Four of the belts in our robot arm are tensioned by shifting the motor's plate. Design the small fixed abutment that does the pushing. Each arm takes five, so 1500 a year.

It stands on a flat seat. The edge to be pushed rises from the same seat, 4 mm in front; it is 6 to 10 mm high, or in two places a round pillar. The push must be finely adjustable over 3 mm, reach 300 N and stay set under vibration. The abutment stands in a notch 26 mm wide, and the lowest belt that passes over it runs 12 mm above the seat. A fitter reaches it with small spanners. Dry inside the covers.

One block for all five places has to suit the lowest edge, 6 mm, and the lowest belt, 12 mm up. I use an M4 bolt with a lock nut behind the block.

The bolt's axis lies 4.2 mm above the seat. Its hexagon is 7 mm across flats and so 4.04 to a corner, which just turns clear of the seat, while the tip still lands on a 6 mm edge.

The block is 10 × 23 × 8 mm, milled from 6061-T6 flat bar, with 1.5 mm to each side of the notch. The thread runs through all 10 mm, or 2.5 diameters.

Two M3 screws, 15 mm apart, hold it down on either side of the bolt. Their heads end 11 mm up, under the belt. The push tips the block with 300 × 4.2 = 1260 N mm; at 5 mm from the edge that is 126 N a screw.

The model, in build123d:

```python
"""Tension block."""

import math
from collections import namedtuple
from build123d import *

STOCK = 2  # left on cast faces that are machined
LEAD_IN = 0.5
EDGE_BREAK = 0.4  # on machined edges that a hand meets
OBLONG = 0.6  # where a pin only clocks a piece, its hole is so much longer than wide
PITCH = {3: 0.5, 4: 0.7, 5: 0.8, 6: 1, 8: 1.25, 10: 1}  # M10 is fine
CLEARANCE = {3: 3.4, 4: 4.5, 5: 5.5, 6: 6.6, 8: 9, 10: 10.3}
DRILL_POINT = 140
SLIDE = 1.5  # of a motor plate, each way
BLOCK = (10, 23, 8)
BLOCK_SCREWS = 15
JACK_HEIGHT = 4.2


def above(z):
    return Plane((0, 0, z), (1, 0, 0), (0, 0, 1))


def ahead(x, z=0):
    return Plane((x, 0, z), (0, -1, 0), (-1, 0, 0))


def upward(sketch):
    face = sketch.face()
    return Sketch([face if face.normal_at().Z > 0 else -face])


def disc(d, at=(0, 0)):
    with BuildSketch() as shape:
        with Locations(at):
            Circle(d / 2)
    return shape.sketch


def panel(w, h, r=0, at=(0, 0)):
    with BuildSketch() as shape:
        with Locations(at):
            RectangleRounded(w, h, r) if r else Rectangle(w, h)
    return shape.sketch


def oblong(d, at=(0, 0)):
    with BuildSketch() as shape:
        with Locations(at):
            SlotCenterToCenter(OBLONG, d)
    return shape.sketch


def grown(sketch, by):
    with BuildSketch() as shape:
        add(sketch)
        offset(amount=by, kind=Kind.INTERSECTION)
    return upward(shape.sketch)


def prism(sketch, plane, length):
    """A sketch drawn out of a plane, or into it."""
    with BuildPart() as body:
        extrude(plane.location * sketch, amount=abs(length), dir=plane.z_dir * math.copysign(1, length))
    return body.part


def turned(profile, about=Axis.Z, plane=Plane.XZ):
    """A body of revolution from its half section."""
    with BuildPart() as body:
        with BuildSketch(plane):
            Polygon(*profile, align=None)
        revolve(axis=about)
    return body.part


Pocket = namedtuple("Pocket", "plane sketch height band")  # a flat floor in the plane; band: how far in from its edge there is metal
Bore = namedtuple("Bore", "plane d depth cored fit", defaults=(True,))  # mouth in the plane, with a lead-in if it is a fit
BackFace = namedtuple("BackFace", "plane d hole")  # a seat behind a wall, cut through its hole
Drilled = namedtuple("Drilled", "plane places d depth sunk", defaults=(0,))  # sunk: diameter of a countersink
Tapped = namedtuple("Tapped", "plane places m depth through", defaults=(False,))
Reamed = namedtuple("Reamed", "plane places d depth")
Slots = namedtuple("Slots", "plane places d depth turn", defaults=(0,))
Oblong = namedtuple("Oblong", "plane d depth")  # a blind pin hole, close across and long in x
Broken = namedtuple("Broken", "plane sketch")  # a chamfer round a face with this outline
Groove = namedtuple("Groove", "plane d width depth")
Channel = namedtuple("Channel", "plane sketch width depth")  # along the outline of a sketch
Track = namedtuple("Track", "plane sketch width depth")  # a curved groove of even width
Engraved = namedtuple("Engraved", "plane length width depth")  # a line along x
Teeth = namedtuple("Teeth", "plane tooth count depth")  # of a timing pulley
RUN_OUT = 2  # pitches drilled below a thread


def point_length(d):
    return d / 2 / math.tan(math.radians(DRILL_POINT / 2))


def tip_d(tooth, teeth):
    return teeth * tooth.pitch / math.pi - 2 * tooth.land


def groove_circle(tooth, teeth):
    return tip_d(tooth, teeth) - 2 * tooth.depth + tooth.groove


def toothed(tooth, teeth):
    """A pulley's section: round grooves that flare out over the radii of the tips."""
    with BuildSketch() as section:
        Circle(tip_d(tooth, teeth) / 2)
        with PolarLocations(groove_circle(tooth, teeth) / 2, teeth):
            Circle(tooth.groove / 2, mode=Mode.SUBTRACT)
        fillet(section.vertices(), tooth.tip)
    return upward(section.sketch)


def cutter(f):
    """What one hole of a feature takes away, below z = 0."""
    if isinstance(f, Channel):
        return prism(grown(f.sketch, f.width / 2) - grown(f.sketch, -f.width / 2), Plane.XY, -f.depth)
    if isinstance(f, Track):
        return prism(f.sketch, Plane.XY, -f.depth)
    if isinstance(f, Teeth):
        return prism(disc(tip_d(f.tooth, f.count) + 2) - toothed(f.tooth, f.count), Plane.XY, -f.depth)
    if isinstance(f, Engraved):
        with BuildSketch() as line:
            SlotOverall(f.length, f.width)
        return prism(line.sketch, Plane.XY.offset(1), -f.depth - 1)
    if isinstance(f, Slots):
        with BuildSketch() as slot:
            SlotCenterToCenter(2 * SLIDE, f.d, rotation=f.turn)
        return prism(slot.sketch, Plane.XY, -f.depth)
    if isinstance(f, Oblong):
        return prism(oblong(f.d), Plane.XY, -f.depth)
    if isinstance(f, Broken):
        with BuildPart() as wedge:
            extrude(grown(f.sketch, 2 * EDGE_BREAK), amount=-1.5 * EDGE_BREAK)
            extrude(grown(f.sketch, EDGE_BREAK).moved(Pos(0, 0, -2 * EDGE_BREAK)), amount=3 * EDGE_BREAK, taper=45, mode=Mode.SUBTRACT)
        return wedge.part
    if isinstance(f, Groove):
        return turned([((f.d + i * f.width) / 2, z) for i, z in ((-1, 0), (1, 0), (1, -f.depth), (-1, -f.depth))])
    if isinstance(f, Tapped) and not f.through:
        r, core, low = f.m / 2, (f.m - PITCH[f.m]) / 2, f.depth + RUN_OUT * PITCH[f.m]
        return turned([(0, 0), (r, 0), (r, -f.depth), (core, -f.depth), (core, -low), (0, -low - point_length(2 * core))])
    r = (f.m if isinstance(f, Tapped) else f.d) / 2
    lead = LEAD_IN if isinstance(f, Bore) and f.fit else f.sunk / 2 - r if isinstance(f, Drilled) and f.sunk else 0
    mouth = [(r + lead, 0), (r, -lead)] if lead else [(r, 0)]
    if isinstance(f, Reamed):
        return turned([(0, 0), (r, 0), (r, -f.depth), (r - 0.1, -f.depth), (r - 0.1, -f.depth - 1), (0, -f.depth - 1 - point_length(f.d - 0.2))])
    return turned([(0, 0), *mouth, (r, -f.depth), (0, -f.depth - isinstance(f, Drilled) * point_length(2 * r))])


def cuts(f):
    if isinstance(f, Pocket):
        return [prism(f.sketch, f.plane, f.height)]
    if isinstance(f, BackFace):
        return [prism(disc(f.d), f.plane, -STOCK - 1)]
    tool = cutter(f)
    return [f.plane.location * Pos(x, y) * tool for x, y in getattr(f, "places", [(0, 0)])]


def machined(blank, features):
    """The blank with its features cut, one after another."""
    with BuildPart() as piece:
        add(blank)
        for feature in features:
            add(cuts(feature), mode=Mode.SUBTRACT)
    return piece.part


Plate = namedtuple("Plate", "sketch thickness features")


def block_screws():
    return [(0, s * BLOCK_SCREWS / 2) for s in (1, -1)]


def tension_block():
    long, wide, high = BLOCK
    return Plate(panel(long, wide, 3.5), high, [Drilled(above(high), block_screws(), CLEARANCE[3], high), Tapped(ahead(-long / 2, JACK_HEIGHT), [(0, 0)], 4, long, True)])


sheet = tension_block()

result = machined(prism(sheet.sketch, Plane.XY, sheet.thickness), sheet.features)
```
